When a pool robot is lifted out, water must run from its hull through a slot in the floor; while its pump runs, suction inside must close that slot. Design the valve for it. Take the midpoint between two 4.2 mm holes, 32 mm apart, as datum. The slot is 8 × 48 mm, parallel to the line of the holes, with its centre 11.5 mm outboard. The floor is 2.5 mm thick and its underside is free, but a skirt stands 17.7 mm outboard of the datum. About 100 mm of water stands over the slot at first. The valve lives in chlorinated or salt water, and 60,000 are needed a year.

The pressure reverses by itself between running and lifting, so a plain flap under the floor can do the work without a spring or hinge. I press it from EPDM, which withstands pool chemicals.

The sheet is 21.5 × 56 mm and 1.5 mm thick. It laps the slot by 4 mm at each end and 1.5 mm at the free edge, and stays 0.7 mm clear of the skirt. Water 100 mm deep puts about 0.4 N on the slot. With a modulus near 4 MPa the strip then bends some 3 mm at the middle of the slot, enough to drain.

Two mushroom plugs are moulded on, so no fastener can rust or get lost. Their 4 mm stems suit the 2.5 mm floor, and their 5.8 mm heads taper to a tail 3 mm thick and 15 mm long, to lead them through the 4.2 mm holes. Without the tail there would be nothing to pull them by: the taper meets the hole's edge 1 mm from its thin end, which would so stop 1.5 mm short of the floor's upper face, and a soft stem swells when it is pushed. With the taper in the hole, 13.5 mm of tail stands above that face, to be gripped from inside the hull and cut off afterwards. In the mould the heads strip out of the core, which soft rubber allows.

The model, in CadQuery:

```python
"""Drain flap."""

import cadquery as cq

WALL = 2.5
DRAIN_PLUG_PITCH = 32
SIDES = (1, -1)


def flap_plug(grip):
    """A mushroom that is pulled by its tail through a hole of 4.2 in a wall of that thickness; the tail is then cut off."""
    return (
        cq.Workplane("XZ")
        .polyline([(0, 0), (2, 0), (2, grip), (2.9, grip), (2.9, grip + 0.6), (1.5, grip + 3), (1.5, grip + 18), (0, grip + 18)])
        .close()
        .revolve(360, (0, 0), (0, 1))
    )


def make_drain_flap():
    flap = (
        cq.Workplane("XY")
        .box(17 + 4.5, 56, 1.5, centered=(False, True, False))
        .edges("|Z")
        .fillet(2)
        .translate((-4.5, 0, -1.5))
    )
    for t in SIDES:
        flap = flap.union(flap_plug(WALL).translate((0, t * DRAIN_PLUG_PITCH / 2, 0)))
    return flap


result = make_drain_flap()
```
